- This part takes 200 A from a line conductor to the spring contact of a pole-mounted fuse latch, and stops the fuse holder when it is slammed shut.
- Datum: axis of the M10 fixing bolt, on the steel support's face; x toward the insulator, z toward the holder's hinge. The part lies on the −z side of that face.
- Two 4 mm dowels at x = 8, y = ±8.5. The support ends at x = −13; toward the insulator its face is flat as far as x = 16. The insulator's end, 71 across, begins at x = 31.5 and reaches as far as z = −11: keep clear of it.
- The contact is clamped beneath this part. It rises at x = −22 (at z = 0), leaning 10° outward, then runs level with its upper face at z = 22. With no holder in place it may rise 2 to 3 mm, no more.
- Holder: a rounded lug, 9 thick, reaches x = −55.5 at z = 26. It may over-travel about 3 mm; slam 300 N.
- Conductor clamp: M10 carriage bolt with a 10 mm square neck 3.6 long. The clamp's jaw has tabs 44 apart. A plain lug must also lie flat. Conductor pull 200 N.
- Rain and sleet. On the pole the holder's hinge is the lower end, so +z points down there; "beneath", "rise", "upper" and "underside" in this text go by z.

One strip of copper can be terminal, support and stop together, so I stamp and bend it from 4 mm sheet and tin it. The leg is 30 mm wide: 200 A / 120 mm² = 1.7 A/mm². Four millimetres also swallows the bolt's 3.6 mm neck in an 11 mm square hole, which leaves the face flat for a lug.

The leg slopes away at 50° and widens to a 42 mm pad that fits between the jaw's tabs.

On the other side the strip rises parallel to the contact and ends in a nose. Its underside is at z = 24, so the contact can rise 2 mm. Its tip is at x = −53, which stops the lug after 2.5 mm.

A 300 N slam bends the foot of the riser: 300 x 28 / (30 x 4² / 6) = 105 MPa. A 200 N conductor pull at the pad's end bends the leg: 200 x 57 / 80 = 143 MPa. The copper must therefore be half-hard, not soft. Bends have an inner radius of one thickness. Two 5 mm holes drain the nose.

CAD program (CadQuery, mm):

```python
"""Carrier."""

from math import atan2, cos, degrees, radians, sin, tan
import cadquery as cq

BOLT_HOLE = 11
TERMINAL_W = 30
LEG_LENGTH = 63
CLAMP_AT = 45
CORNER = 3
CLAMP_W, CLAMP_L = 42, 24  # the flat that a conductor lies on
NECK_HOLE = 11
CARRIER_T, NOSE_X, NOSE_W, NOSE_TOP, RISER_X, RISER_ANGLE, LEG_X, LEG_ANGLE = 4, -53, 38, 28, -18.5, 80, 17.5, 50
DRAINS, DRAIN_D = (-32, -45), 5
DOWELS = [(8, 8.5), (8, -8.5)]
DOWEL_HOLE = 4.2


def polar(start, length, angle):
    return start[0] + length * cos(radians(angle)), start[1] + length * sin(radians(angle))


def riser(x, low, high):
    return [(x, low), (x - (high - low) / tan(radians(RISER_ANGLE)), high)]


CARRIER_PATH = [polar((LEG_X, -CARRIER_T / 2), LEG_LENGTH, -LEG_ANGLE), (LEG_X, -CARRIER_T / 2),
                *riser(RISER_X, -CARRIER_T / 2, NOSE_TOP - CARRIER_T / 2), (NOSE_X, NOSE_TOP - CARRIER_T / 2)]


def beside(path, distance):
    """The path moved to its left, with sharp corners."""
    headings = [atan2(b[1] - a[1], b[0] - a[0]) for a, b in zip(path, path[1:])]
    return [polar(point, distance / cos((after - before) / 2), degrees((before + after) / 2) + 90)
            for point, before, after in zip(path, headings[:1] + headings, headings + headings[-1:])]


def both_sides(half):
    return half + [(x, -y) for x, y in reversed(half)]


def round_bends(body, corners, radius):
    """Fillet the edges that cross the strip at the corners (x, z)."""
    return body.edges("|Y").filter(
        lambda e: any((e.Center() - cq.Vector(x, 0, z)).Length < 0.01 for x, z in corners)
    ).fillet(radius)


CLAMP_PAD = [(CLAMP_AT - LEG_LENGTH, TERMINAL_W / 2), (-CLAMP_L / 2, CLAMP_W / 2), (CLAMP_L / 2, CLAMP_W / 2), (LEG_LENGTH - CLAMP_AT, TERMINAL_W / 2)]
CARRIER_CLAMP = cq.Location((LEG_X, 0, -CARRIER_T / 2), (0, LEG_ANGLE, 0)) * cq.Location((CLAMP_AT, 0, 0))
CARRIER_PLAN = [(NOSE_X, NOSE_W / 2), (DRAINS[0] - 2, NOSE_W / 2), (DRAINS[0] + 4, TERMINAL_W / 2)]

# the bent strip
lower = beside(CARRIER_PATH, CARRIER_T / 2)
upper = beside(CARRIER_PATH, -CARRIER_T / 2)
strip = (
    cq.Workplane("XZ", origin=(0, NOSE_W, 0))
    .polyline(lower + upper[::-1])
    .close()
    .extrude(2 * NOSE_W)
)
strip = round_bends(strip, [lower[1], upper[2], lower[3]], CARRIER_T)
strip = round_bends(strip, [upper[1], lower[2], upper[3]], 2 * CARRIER_T)

# its outline from above
plan = (
    cq.Workplane("XY", origin=(0, 0, -LEG_LENGTH))
    .polyline(both_sides(CARRIER_PLAN + [(2 * LEG_LENGTH, TERMINAL_W / 2)]))
    .close()
    .extrude(2 * LEG_LENGTH)
    .edges("|Z and (not >X)")
    .fillet(CORNER)
)

# the clamp pad on the leg, and the neck hole through it
pad = (
    cq.Workplane("XY", origin=(0, 0, -CARRIER_T / 2))
    .polyline(both_sides(CLAMP_PAD))
    .close()
    .extrude(CARRIER_T)
    .edges("|Z and (>Y or <Y)")
    .fillet(CORNER)
)
neck = cq.Workplane("XY").box(NECK_HOLE, NECK_HOLE, CARRIER_T)

carrier = (
    strip.intersect(plan)
    .union(cq.Workplane(obj=pad.val().moved(CARRIER_CLAMP)))
    .copyWorkplane(cq.Workplane("XY", origin=(0, 0, NOSE_TOP)))
    .pushPoints(DOWELS)
    .hole(DOWEL_HOLE)
    .pushPoints([(0, 0)])
    .hole(BOLT_HOLE)
    .pushPoints([(x, 0) for x in DRAINS])
    .hole(DRAIN_D)
    .cut(cq.Workplane(obj=neck.val().moved(CARRIER_CLAMP)))
)

result = carrier
```
